- Job: carry earth potential away from the cut edge of a cable's insulation screen, so that the field there does not concentrate. Datum: that cut edge; forward is toward the live end.
- Cable: insulation 53 mm across (51.5 to 54.5) ahead of the edge; screen 54.4 behind it, which earths the piece by touch.
- An insulating silicone body is moulded round it, on the same 45 mm mandrel. The cable later stretches both.
- A metal sleeve of 69 bore surrounds that body from 4 to 15 forward.
- The socket wall is 88 across at 25.5 forward, narrowing to 80.5 at 105.5. A live metal ring begins at 102.5.
- 24 kV to earth in service, 200 kV impulse.
- Up to 75 °C in the rubber. 10,000 a year, in moulds without side slides.

The piece must conduct, stretch with the cable and bond to silicone, so it is silicone LSR filled with carbon. It is a trumpet 65 mm long.

The tail grips the screen for 22 mm behind the cut edge and stays on the cable to 25 mm ahead of it, so the edge lies in a space without field. There the front face curves gently off the insulation and opens to a rim. The rim is the most stressed edge, so it is rounded to about 3.5 mm.

All radii are drawn unstretched, each ring of rubber keeping its area. The bore is 45 and the rim 73.9; on a 53 mm cable they become 53 and 79. That leaves almost 4 mm of insulating silicone between rim and socket. When fitted, the tail grows from about 62 across at its end, on the 54.4 mm screen, to about 63 inside the 69 mm sleeve, so insulation still fits between them.

The mould parts at the widest rim and fills at the tail, so no gate marks the rim.

The part in CadQuery (millimetres):

```python
"""Deflector. Height 0 lies 15 mm forward of the screen's cut edge, and +Z points forward. The radii listed are as fitted on 53 mm."""

from math import sqrt
import cadquery as cq

INSULATION_D = 53  # this kit takes 51.5 to 54.5
CONE_BORE = 45  # as moulded: the cable stretches it 18%, and it grips with 0.1 MPa
DEFLECTOR_END = (30.5, -37)
DEFLECTOR_BACK = [(31.3, -2), (33.4, 9), (38.8, 19.5)]
DEFLECTOR_RIM = [(39.5, 22), (39.5, 25), (37.7, 27.9), (34.3, 27.6)]
DEFLECTOR_FLARE = [(28.8, 20), (INSULATION_D / 2, 10)]


def moulded(*points):
    """(radius, height) in the silicone before it is stretched over the cable: each ring of it keeps its area."""
    return [(sqrt(r ** 2 - (INSULATION_D ** 2 - CONE_BORE ** 2) / 4), z) for r, z in points]  # slimmer than fitted


def deflector_section():
    """The trumpet that leads earth potential away from the cut edge of the screen."""
    end = moulded((INSULATION_D / 2, DEFLECTOR_END[1]), DEFLECTOR_END)
    back, rim, flare = moulded(*DEFLECTOR_BACK), moulded(*DEFLECTOR_RIM), moulded(*DEFLECTOR_FLARE)
    return (
        cq.Workplane("XZ")
        .moveTo(*flare[-1])
        .threePointArc(flare[0], rim[-1])
        .threePointArc(rim[2], rim[1])
        .lineTo(*rim[0])
        .tangentArcPoint(back[-1], relative=False)
        .threePointArc(back[1], back[0])
        .lineTo(*end[1])
        .lineTo(*end[0])
        .close()
    )


deflector = deflector_section().revolve(360, (0, 0, 0), (0, 1, 0))

result = deflector
```
